This slider keeps the hand lever of a drive tray shut until a button is pressed, and it must snap back by itself when the lever is slammed; 500,000 are made a year. From the tip and holding face of the lever's barb, the slider's channel is 4 mm high and runs from 2.6 mm ahead to 5.2 mm behind; the barb stands 1.8 mm out of its shank. The button's wedge, 1.2 mm thick at mid-height, has a 45 degree face from 9.8 mm right and 0.4 mm ahead to 12 mm right and 2.6 mm ahead, and moves back 3 mm; a 3.4 mm coil spring of 0.25 mm wire seats on a wall 19.7 mm to the right. A pull on the lever puts up to 59 N on the catch.

Acetal slides well on the plastic round it without grease, and a straight-pull mould makes the whole shape.

The nose overlaps the barb by 1.5 mm. It is 2 mm thick and 3.6 mm high, so 59 N acting 1.15 mm from its root gives 59 × 1.15 × 6 / (3.6 × 2²) = 28 MPa. With the lever pushed home there is 0.6 mm between nose and barb, so the catch always drops in. A lead-in at the nose's front corner lets the barb push it aside.

A notch takes the button's wedge, and its 45 degree side turns 3 mm of button into 3 mm of slide. Play may take 0.4 mm of that; the barb is still cleared by 1.1 mm.

At the right end a 2.4 mm spigot centres the spring. It is 3.3 mm long, which leaves 0.2 mm to the wall after a slide of 3 mm. A slot and a hole core the thick places.

CAD program (CadQuery, mm):

```python
"""Catch. Nose with a lead-in at the left, ramp for the button's wedge, spigot for the spring.
x runs to the right and y to the rear; the barb's tip is at x = 28, its holding face at y = -2.6, and mid-height at z = 0"""

import cadquery as cq

PLAY = 0.2
HOOK_X = 23.8
HOOK_T = 2.4
BARB = 1.8
BARB_Y = -2.6
LATCH_GAP = 0.6  # between barb and catch with the lever on its stop, so that the catch always drops in
BARB_X = HOOK_X + HOOK_T + BARB
BUTTON_X = 41.4
BUTTON_W = 12
STROKE = 3
BORE_LEFT, BORE_RIGHT = BUTTON_X - BUTTON_W / 2 - PLAY, BUTTON_X + BUTTON_W / 2 + PLAY
COVER_Y = 2.6
CATCH_Y, CATCH_H, CATCH_END, WEDGE_X, WEDGE = -5.2, 3.6, 41.2, 40, 2.2
CATCH_SPRING_Y = (CATCH_Y + COVER_Y - PLAY) / 2
CATCH_SPRING = dict(wire=0.25, outer=3.4, active_coils=5, free_length=8.7, fitted_length=BORE_RIGHT + 0.1 - CATCH_END)
SPIGOT_D = 2.4


nose, back, spine = HOOK_X + HOOK_T + 0.3, COVER_Y - PLAY, CATCH_Y + WEDGE + STROKE + 0.4
throat, notch = BARB_X + 2 * PLAY, BORE_LEFT - STROKE - PLAY

catch = (
    cq.Workplane("XY")
    .polyline([(nose, BARB_Y - LATCH_GAP), (nose, CATCH_Y + 1.3), (nose + 1, CATCH_Y), (notch, CATCH_Y), (notch, spine),
               (WEDGE_X + CATCH_Y - spine, spine), (WEDGE_X, CATCH_Y), (CATCH_END, CATCH_Y), (CATCH_END, back),
               (throat, back), (throat, BARB_Y - LATCH_GAP)])
    .close()
    .extrude(CATCH_H / 2, both=True)
    .edges("|Z and >Y")
    .fillet(0.5)
)

slot = (
    cq.Workplane("XY")
    .center((throat + notch) / 2, CATCH_SPRING_Y)
    .slot2D(4.4, 1.4, 90)
    .extrude(CATCH_H, both=True)
)
hole = (
    cq.Workplane("XY")
    .center(CATCH_END - 1.9, CATCH_SPRING_Y + 0.7)
    .circle(0.8)
    .extrude(CATCH_H, both=True)
)
spigot = (
    cq.Workplane("YZ", origin=(CATCH_END, CATCH_SPRING_Y, 0))
    .circle(SPIGOT_D / 2)
    .extrude(CATCH_SPRING["fitted_length"] - STROKE - PLAY)
)

result = catch.cut(slot).cut(hole).union(spigot)
```
